The spout cap of a laboratory dispenser must not get lost. This part ties it to the arm, yet lets it be unscrewed and hung out of the way.

Datum: the spout's vertical axis and the underside of its 12 mm flange.

- Cap: a groove 9 mm in diameter, from 2.0 to 3.6 mm below the flange, between two 10 mm shoulders. The cap turns in the part.
- While sealing, the cap may rise 0.8 mm further. The part must not stop it.
- Anchor: a level plate 6 mm wide and 2 mm thick, its top 8.8 mm above the flange's underside. A slot 2.8 mm wide runs from 48.2 to 59.2 mm behind the spout. The room above is 20 mm wide and at least 3 mm high.
- The cap drops 9.5 mm straight down to clear the spout, many times a day. It then hangs clear of a 60 mm flask centred under the spout.
- Fitted by hand, without tools or loose pieces.
- Splashes of bleach and ethanol; autoclaved at 121 °C.
- Yearly need: 20,000.

Eye, strap and anchor are one PP moulding: PP stands repeated bending, the reagents and 121 °C.

The strap is 5 mm wide and 0.7 mm thick. Lowering the cap 9.5 mm bends its free 49.5 mm by a strain of 3 × 0.7 × 9.5/(2 × 49.5²) = 0.4%, which is small for PP.

It ends in a crossbar 13 mm long and 1.6 mm thick. Turned lengthwise and tilted, the bar goes up through the slot; turned back, it rests across the 6 mm plate. The neck below it is 2.4 mm wide, so it slides in the 2.8 mm slot as the strap bends. Let go, strap and cap swing down on the bar, 56 mm behind the spout and well behind the flask's edge at 30 mm.

The eye's lip has a 9.3 mm opening and snaps over the cap's 10 mm shoulder. Under the lip is an 11 mm recess, 0.6 mm deep. The cap's lower shoulder starts 0.1 mm below the eye and can rise into it, and the eye sits 0.2 mm below the flange, which together allow 0.9 mm of rise.

The part in FreeCAD (millimetres):

```python
"""Tether. The spout's axis is at x = -111 and the underside of its flange at z = 132.2; X points to the rear, Z up. The cap turns in the eye. The toggle (the crossbar) slides and swings on the anchor plate"""

from math import radians, tan
import FreeCAD as App
import Part
from FreeCAD import Vector

TIP_X = 111
BULKHEAD_Z = 139
CLOSURE_NECK_D = 9
EYE_Z, EYE_D, EYE_H, EYE_LIP, STRAP_W, STRAP_T, STRAP_RISE = 128.7, 13, 3.3, 0.8, 5, 0.7, 7
EYE_RECESS = 0.6  # under the lip: the cap's lower shoulder rises into it while the cap seals
KNEE_X, CRANK_W, TOGGLE_X, TOGGLE_D, TOGGLE_L = 58, 2.4, 55, 1.6, 13
HANGER_T = 2
STRAP_Z, TOGGLE_Z = EYE_Z + 0.6, BULKHEAD_Z + HANGER_T + TOGGLE_D / 2
STRAP = [(-TIP_X, STRAP_Z), (-KNEE_X, STRAP_Z + (TIP_X - KNEE_X) * tan(radians(STRAP_RISE))), (-TOGGLE_X, TOGGLE_Z)]


def profile(points):
    """A closed outline."""
    return Part.Face(Part.makePolygon(points + points[:1]))


r, lip_r, half, neck = EYE_D / 2, CLOSURE_NECK_D / 2 + 0.15, STRAP_W / 2, CRANK_W / 2
bore_r, lip = lip_r + 0.85, EYE_Z + EYE_RECESS

# The strap's side view: two straights and the bend at the knee
start, knee, end = [Vector(x, -half - 1, z) for x, z in STRAP]
n1 = Vector(0, -1, 0).cross(knee - start).normalize()
n2 = Vector(0, -1, 0).cross(end - knee).normalize()
middle = (n1 + n2).normalize()
bend, t = 2, STRAP_T / 2
centre = knee + middle * (bend / middle.dot(n1))
outer, inner = bend + t, bend - t
outline = Part.Wire([
    Part.LineSegment(start - n1 * t, centre - n1 * outer).toShape(),
    Part.Arc(centre - n1 * outer, centre - middle * outer, centre - n2 * outer).toShape(),
    Part.LineSegment(centre - n2 * outer, end - n2 * t).toShape(),
    Part.LineSegment(end - n2 * t, end + n2 * t).toShape(),
    Part.LineSegment(end + n2 * t, centre - n2 * inner).toShape(),
    Part.Arc(centre - n2 * inner, centre - middle * inner, centre - n1 * inner).toShape(),
    Part.LineSegment(centre - n1 * inner, start + n1 * t).toShape(),
    Part.LineSegment(start + n1 * t, start - n1 * t).toShape(),
])
strap = Part.Face(outline).extrude(Vector(0, 2 * (half + 1), 0))

# Its plan view
plan = [(r - 0.7 - TIP_X, -half), (-KNEE_X - 4, -half), (-KNEE_X - 1, -neck), (0, -neck), (0, neck), (-KNEE_X - 1, neck), (-KNEE_X - 4, half), (r - 0.7 - TIP_X, half)]
strap = strap.common(profile([Vector(x, y, EYE_Z) for x, y in plan]).extrude(Vector(0, 0, 20)))

toggle = Part.makeCylinder(TOGGLE_D / 2, TOGGLE_L, Vector(-TOGGLE_X, -TOGGLE_L / 2, TOGGLE_Z), Vector(0, 1, 0))

section = [(bore_r, EYE_Z), (r, EYE_Z), (r - 0.1, EYE_Z + EYE_H), (bore_r, EYE_Z + EYE_H), (bore_r, lip + EYE_LIP), (lip_r, lip + EYE_LIP), (lip_r, lip), (bore_r, lip)]
eye = profile([Vector(x - TIP_X, 0, z) for x, z in section]).revolve(Vector(-TIP_X, 0, 0), Vector(0, 0, 1), 360)
rim = [e for e in eye.Edges if isinstance(e.Curve, Part.Circle) and abs(e.Curve.Radius - (r - 0.1)) < 1e-4]
eye = eye.makeFillet(0.4, rim)

result = strap.multiFuse([toggle, eye]).removeSplitter()
Part.show(result)
```
